A quartz cup hangs by its rim inside an RF ion source. This part holds it on the frame. Diameters and angles are about the source's axis.

- Cup: rim 404 mm across, wall 366 mm, 5 mm fillet between them.
- Retainer over the rim: eight M3 shoulder screws on 422 mm, from 22.5°.
- Frame: clamped between six 16 mm square posts below and six spacers above, by M6 screws on 562.8 mm, from 35°.
- Two ceramic bushes, 8 mm with 13 mm heads, at radius 260 mm, 153.5° and 206.5°. They hold live studs.
- Four 10 mm guide legs pass through at (±251, ±77) mm, with at least 1 mm of clearance.
- Shroud outside: 579 mm inside diameter; at 185° its rivets reach in to radius 285.6 mm.

On a side port it takes 750 N sideways. Vacuum, baked at 150 °C; 40 a year.

This is a flat ring with many holes, so I laser cut it from 5 mm 304 sheet, then drill and tap it. Stainless suits the vacuum and the bake.

The 380 mm bore stands 7 mm off the cup's wall. The fillet under the rim ends at 376 mm, so the rim sits flat, on a band 12 mm wide. The outside is 578 mm, which leaves 0.5 mm all round in the shroud. A flat at 284 mm from the axis lets the riveted seam pass.

Six M6 clearance holes take the frame screws. On a side port each post carries 750 / 6 = 125 N, little for 5 mm of steel. The web outside each hole is 4.3 mm.

The retainer's M3 threads go right through: nine turns hold the screws, and no gas is trapped under them. The leg holes are 13 mm, 1.5 mm clear all round, so the legs do not bind here. The bush holes are 8.3 mm.

The part in build123d (millimetres):

```python
"""Chamber plate."""

from math import cos, radians, sin
from build123d import *

def polar(r, angle):
    return r * cos(radians(angle)), r * sin(radians(angle))


def angles(n, start):
    return [start + 360 * i / n for i in range(n)]


def bolt_circle(d, n, start=0):
    return [polar(d / 2, a) for a in angles(n, start)]


UP = (0, 0, 1)
CLEAR = {2: 2.4, 3: 3.4, 4: 4.5, 5: 5.3, 6: 6.6, 8: 9}
BODY_D = 582
SHEET = 1.5
INSIDE_R = BODY_D / 2 - SHEET
SEAM = 185
POST_ANGLES = angles(6, SEAM + 30)
HANDLE_X = 251
HANDLE_SPAN = 154
HANDLE_ENDS = [(0, -HANDLE_SPAN / 2), (0, HANDLE_SPAN / 2)]
HANDLE_FEET = [(x, y) for x in (HANDLE_X, -HANDLE_X) for _, y in HANDLE_ENDS]
LEG_PASS = 13
LEAD_ANGLES = SCREEN_ANGLE, ACCEL_ANGLE = 180 + 26.5, 180 - 26.5
STUD_R = 260
STUDS = [polar(STUD_R, a) for a in LEAD_ANGLES]
BUSH_HOLE = 8.3
RING_D = 2 * INSIDE_R - 0.2
SEAM_FLAT = 284
DECK_D = 578
DECK_BORE = 380
DECK_T = 5
POST_W = 16
POST_R = (RING_D - POST_W) / 2
POSTS = [polar(POST_R, a) for a in POST_ANGLES]
RETAINER_SCREWS = bolt_circle(422, 8, 22.5)
NOTCH = (38, 18, 4)


def holes(places, d, depth=None):
    with Locations(*places):
        Hole(d / 2, depth)


def frame_ring(d, bore, notches=()):
    """A ring with a flat that lets the shroud's riveted seam pass, and notches if any are given; this plate has none."""
    with BuildSketch() as sketch:
        Circle(d / 2)
        Circle(bore / 2, mode=Mode.SUBTRACT)
        with Locations(Rot(0, 0, SEAM) * Pos(SEAM_FLAT, 0)):
            Rectangle(d, d, align=(Align.MIN, Align.CENTER), mode=Mode.SUBTRACT)
        for notch in notches:
            with Locations(notch):
                RectangleRounded(*NOTCH, mode=Mode.SUBTRACT)
    return sketch.face()


with BuildPart() as part:
    extrude(frame_ring(DECK_D, DECK_BORE), DECK_T, dir=UP)
    holes(POSTS, CLEAR[6])
    holes(STUDS, BUSH_HOLE)
    holes(HANDLE_FEET, LEG_PASS)
    holes(RETAINER_SCREWS, 3)

result = part.part
```
